In a robot's greased gear room each of two intermediate gears runs on a fixed axle, so 800 of these are needed a year. Heights are from the face of the steel plate that carries them. The plate offers a bore of 20 mm, 5 mm deep, with an M10 thread below it, and a motor opening whose edge is 39 mm from the axle's line. The gear's two ball bearings are 25 mm in the bore, with inner rings at 41 to 53 and 65 to 77 mm that must be held endwise. In the worse position, tooth forces push sideways with 3.0 kN at 69 mm. The room's opposite wall is at 85 mm.

The axle is a cantilever, and its foot matters most: 3.0 kN × 69 mm = 207 N m tries to tip it off the plate. A 40 mm foot on one M10 screw of class 12.9, at about 45 kN, stays closed up to 45 kN × 6.25 mm = 280 N m. A 19.98 mm spigot centres it in the plate.

It is turned from C45 bar. The screw goes down the middle, with its head sunk to 22 mm in an 18 mm bore. At the lower bearing the hollow section sees 3.0 kN × 28 mm / 1,120 mm³ = 75 MPa.

The bearing seat is ground to 24.99 mm, an easy slip, since the inner rings stand still and the gear must go on by hand. A 31 mm step at 39 to 41 mm touches the inner ring only. A circlip groove at 77.1 to 78.4 mm, for a 1.2 mm circlip, leaves 0.2 mm of float, and the end at 81 mm clears the wall by 4 mm.

The model, in build123d:

```python
"""Idler post."""

import math
from typing import NamedTuple
from build123d import *

PITCH = {3: 0.5, 4: 0.7, 5: 0.8, 6: 1, 8: 1.25, 10: 1.5, 12: 1.75, 16: 2, 20: 2.5, 24: 3}  # ISO 261, coarse
CLEAR = {3: 3.4, 4: 4.5, 5: 5.5, 6: 6.6, 8: 9, 10: 11, 12: 13.5, 16: 17.5}  # ISO 273, medium
SINK = {4: 8, 5: 10, 6: 11, 8: 15, 10: 18, 12: 20, 16: 26}  # counterbores
DRILL_POINT = 140
LEAD = 0.5  # lead-in chamfer of seats, spigots and shaft ends
TIGHT = 0.02
SEAT_TIGHT = {15: 0.01, 25: 0.015, 35: 0.015, 45: 0.02}  # m5, under a ball bearing of that bore
POST_SLIP = 0.01  # g5, under an inner ring that stands still


def polar(radius, angle):
    return radius * math.cos(math.radians(angle)), radius * math.sin(math.radians(angle))


def spaced(count, start=0.0, skip=()):
    return tuple(start + 360 * k / count for k in range(count) if k not in skip)


def spots(place, points):
    return [place * Pos(*point) for point in points]


class Holes(NamedTuple):
    """Like holes, each from its place down. kind: drill, flat (a counterbore), ream or tap."""

    places: list
    d: float
    depth: float
    kind: str = "drill"
    pitch: float = 0
    beyond: float = 0  # a tapped hole's pilot runs on this far
    point: int = DRILL_POINT


class Seat(NamedTuple):
    """A bored seat with a flat floor and a lead-in."""

    place: Location
    d: float
    depth: float
    lead: float = LEAD


def thread(places, size, depth, pitch=0, beyond=0):
    pitch = pitch or PITCH[size]
    return Holes(places, size, depth, "tap", pitch, beyond or 2 * pitch)


class Screws(NamedTuple):
    """A set of ISO 4762 screws. Each place lies under a head; grip is what they clamp."""

    places: list
    size: int
    length: int
    grip: float

    def moved(self, to):
        return self._replace(places=[to * place for place in self.places])

    def clear(self, above=0.0):
        return Holes([p * Pos(Z=above) for p in self.places], CLEAR[self.size], above + self.grip + 1)

    def sunk(self, depth):
        return Holes([p * Pos(Z=depth) for p in self.places], SINK[self.size], depth, "flat")

    def tapped(self):
        return thread([p * Pos(Z=-self.grip) for p in self.places], self.size, self.length - self.grip + 2 * PITCH[self.size])


class Bearing(NamedTuple):
    number: str
    bore: int
    outside: int
    width: int
    tight: float = 0.01  # in its housing

    @property
    def journal(self):
        return self.bore + SEAT_TIGHT[self.bore]

    @property
    def seat(self):
        return self.outside - self.tight


class Gear(NamedTuple):
    module: float
    teeth: int
    width: int
    backlash: float = 0.12

    @property
    def radius(self):
        return self.module * self.teeth / 2

    @property
    def tip(self):
        return self.radius + self.module

    @property
    def bore(self):
        """Of the socket that takes it as a spline."""
        return 2 * (self.radius - self.module)


class Groove(NamedTuple):
    """A plain groove or neck of diameter d, cut into the diameter base."""

    d: float
    base: float
    z0: float
    z1: float


class Circlip(NamedTuple):
    """DIN 471 on a shaft, or DIN 472 in a bore, whose groove is the larger."""

    size: int
    groove: float
    thick: float
    wide: float

    @property
    def slot(self):
        return self.thick + (0.1 if self.thick < 2 else 0.15)

    def beside(self, face, side=1):
        """Its groove, to that side of the face which it holds."""
        return Groove(self.groove, self.size, *sorted((face, face + side * self.slot)))


class Turned(NamedTuple):
    """A turned piece along z from start: (diameter, where it ends) for each step, outside and inside."""

    start: float
    outside: list
    inside: list = ()
    grooves: list = ()

    @property
    def end(self):
        return self.outside[-1][1]

    def contour(self, inside=False):
        """The (radius, z) of one side, with a lead-in on each outer corner."""
        steps, sign = (self.inside, -1) if inside else (self.outside, 1)
        points, z0 = [], self.start
        for k, (d, z1) in enumerate(steps):
            r = d / 2
            first, last = (min(LEAD, sign * (d - steps[n][0]) / 2) if 0 <= n < len(steps) else LEAD for n in (k - 1, k + 1))
            points += [(r - sign * first, z0), (r, z0 + first)] if first > 0 else [(r, z0)]
            points += [(r, z1 - last), (r - sign * last, z1)] if last > 0 else [(r, z1)]
            z0 = z1
        return [p for p, q in zip(points, [None, *points]) if q is None or math.dist(p, q) > 1e-6]

    def profile(self):
        return self.contour() + (self.contour(True) if self.inside else [(0, self.start), (0, self.end)])[::-1]


IDLER_BEARING = Bearing("6005", 25, 47, 12)
SHAFT_CLIPS = {clip.size: clip for clip in (Circlip(12, 11.5, 1, 1.8), Circlip(15, 14.3, 1, 2.2), Circlip(25, 23.9, 1.2, 3), Circlip(35, 33, 1.5, 3.9))}
REAR_PINION, IDLER, WHEELS = Gear(1.5, 20, 18), Gear(1.5, 72, 16), {"R": Gear(1.5, 46, 16), "B": Gear(1.5, 36, 16)}
MOTOR_X = 95
PLATE_THICK = 22
ROOM_X = MOTOR_X + PLATE_THICK
MOTOR_SPAN, MOTOR_ANGLES = 150, {"R": 26.5, "B": -26.5}


def idler_point(axis):
    near, far = WHEELS[axis].radius + IDLER.radius, IDLER.radius + REAR_PINION.radius
    return polar(near, MOTOR_ANGLES[axis] + math.degrees(math.acos((near ** 2 + MOTOR_SPAN ** 2 - far ** 2) / (2 * near * MOTOR_SPAN))))


IDLER_POINTS = {axis: idler_point(axis) for axis in MOTOR_ANGLES}
POSTS = spots(Pos(Z=PLATE_THICK), IDLER_POINTS.values())
POST_SEATS = [Seat(post, 20, 5) for post in POSTS]
POST_SCREW = Screws([Pos(Z=22)], 10, 40, 22 + POST_SEATS[0].depth)
WHEEL_X = {"B": 158, "R": 178}  # where the teeth begin
IDLER_LONG = WHEEL_X["R"] + IDLER.width - WHEEL_X["B"]
IDLER_AT = WHEEL_X["B"] - ROOM_X
POST_CLIP_AT = IDLER_AT + IDLER_LONG + 0.1
POST = Turned(0.5 - POST_SEATS[0].depth, [(POST_SEATS[0].d - TIGHT, 0), (40, IDLER_AT - 2), (31, IDLER_AT), (IDLER_BEARING.bore - POST_SLIP, POST_CLIP_AT + 3.9)], grooves=[SHAFT_CLIPS[IDLER_BEARING.bore].beside(POST_CLIP_AT)])
POST_HOLES = [POST_SCREW.sunk(POST.end - POST_SCREW.places[0].position.Z), POST_SCREW.clear()]
CUT = Mode.SUBTRACT


def rounded(before, corner, after):
    """Start, middle and end of the arc that rounds a corner (u, v, radius)."""
    here = Vector(corner[:2])
    back, on = ((Vector(p[:2]) - here).normalized() for p in (before, after))
    half = math.radians(back.get_angle(on)) / 2
    leg = corner[2] / math.tan(half)
    return here + back * leg, here + (back + on).normalized() * (corner[2] / math.sin(half) - corner[2]), here + on * leg


def outline(points):
    """A flat face through (u, v) or (u, v, corner radius)."""
    turning = sum(a[0] * b[1] - a[1] * b[0] for a, b in zip(points, [*points[1:], points[0]]))
    points = points if turning > 0 else points[::-1]
    bends = [rounded(points[k - 1], p, points[(k + 1) % len(points)]) if len(p) > 2 else (Vector(p),) for k, p in enumerate(points)]
    rim = []
    for bend, following in zip(bends, [*bends[1:], bends[0]]):
        if len(bend) > 1:
            rim.append(Edge.make_three_point_arc(*bend))
        if (following[0] - bend[-1]).length > 1e-4:
            rim.append(Edge.make_line(bend[-1], following[0]))
    return Face(Wire(rim))


def turned(profile, place=Location(), mode=Mode.ADD):
    """Revolves a half section of (radius, z) about the place's z."""
    revolve(place * (Plane.XZ * outline(profile)), Axis(place.position, Plane(place).z_dir), mode=mode)


def slab(shape, place, high, mode=Mode.ADD, taper=0):
    """Extrudes a face, or an outline's points, from the place along its z."""
    face = outline(shape) if isinstance(shape, list) else shape
    extrude(place * face, high, Plane(place).z_dir, taper=taper, mode=mode)


def hole_profile(holes):
    """Half section of one hole; a thread is plain, at its major diameter."""
    r, cone = holes.d / 2, 1 / math.tan(math.radians(holes.point / 2))
    pilot, deep = {"tap": (tap_drill(holes) / 2, holes.depth + holes.beyond), "ream": (r - 0.1, holes.depth + 1)}.get(holes.kind, (r, holes.depth))
    steps = [(r, -holes.depth)] + ([(pilot, -holes.depth), (pilot, -deep)] if pilot < r else [])
    return [(0, 0), (r, 0), *steps, (0, -deep - (0 if holes.kind == "flat" else pilot * cone))]


def tap_drill(holes):
    return math.floor((holes.d - holes.pitch) * 10 + 0.5) / 10


def cutter(profile):
    return Solid.revolve(Plane.XZ * outline(profile), 360, Axis.Z)


def drill(*sets):
    tools = [cutter(hole_profile(holes)) for holes in sets]
    add([place * tool for tool, holes in zip(tools, sets) for place in holes.places], mode=CUT)


def groove(*grooves):
    for d, base, z0, z1 in grooves:
        mouth = (base + math.copysign(1, base - d)) / 2
        turned([(d / 2, z0), (mouth, z0), (mouth, z1), (d / 2, z1)], mode=CUT)


def blank(piece):
    """A turned piece with its grooves."""
    turned(piece.profile())
    groove(*piece.grooves)


def flank(gear, teeth, radius):
    """Half the angle that an involute tooth of 20 degrees fills at that radius."""
    pitch, pressure = gear.module * teeth / 2, math.radians(20)
    there = math.acos(min(pitch * math.cos(pressure) / radius, 1))
    return math.degrees((math.pi * gear.module - gear.backlash) / (4 * pitch) + math.tan(pressure) - pressure - math.tan(there) + there)


def teeth_outline(gear, addendum=1.0):
    """A spur gear with a tooth on +x."""
    root, tip, pitch = gear.radius - 1.25 * gear.module, gear.radius + addendum * gear.module, 360 / gear.teeth
    foot = max(root, gear.radius * math.cos(math.radians(20)))
    half = flank(gear, gear.teeth, foot)
    rising, falling = ([polar(r, side * flank(gear, gear.teeth, r)) for r in (foot, (foot + tip) / 2, tip)] for side in (-1, 1))
    with BuildLine(mode=Mode.PRIVATE) as tooth:
        ThreePointArc(*rising)
        ThreePointArc(rising[-1], (tip, 0), falling[-1])
        ThreePointArc(*falling[::-1])
        ThreePointArc(polar(root, half), polar(root, pitch / 2), polar(root, pitch - half))
        if foot > root:
            Line(polar(root, -half), rising[0])
            Line(falling[0], polar(root, half))
    return Face(Wire([Rot(Z=angle) * edge for angle in spaced(gear.teeth) for edge in tooth.edges()]))


def cut_teeth(gear, start):
    """Cuts the gaps of a gear or spline out of its blank."""
    gaps = Face(Wire.make_circle(gear.tip + gear.module), [teeth_outline(gear, 1.1).outer_wire()])
    slab(gaps, Pos(Z=start), gear.width, CUT)


def key_outline(key):
    with BuildSketch() as flat:
        SlotOverall(key.length, key.width)
    return flat.face()


piece = POST
holes = POST_HOLES
keys = ()
key = None
spline = ()

with BuildPart() as part:
    blank(piece)
    drill(*holes)
    for place in keys:
        slab(key_outline(key), place, key.height, CUT)
    if spline:
        cut_teeth(*spline)

result = part.part
```
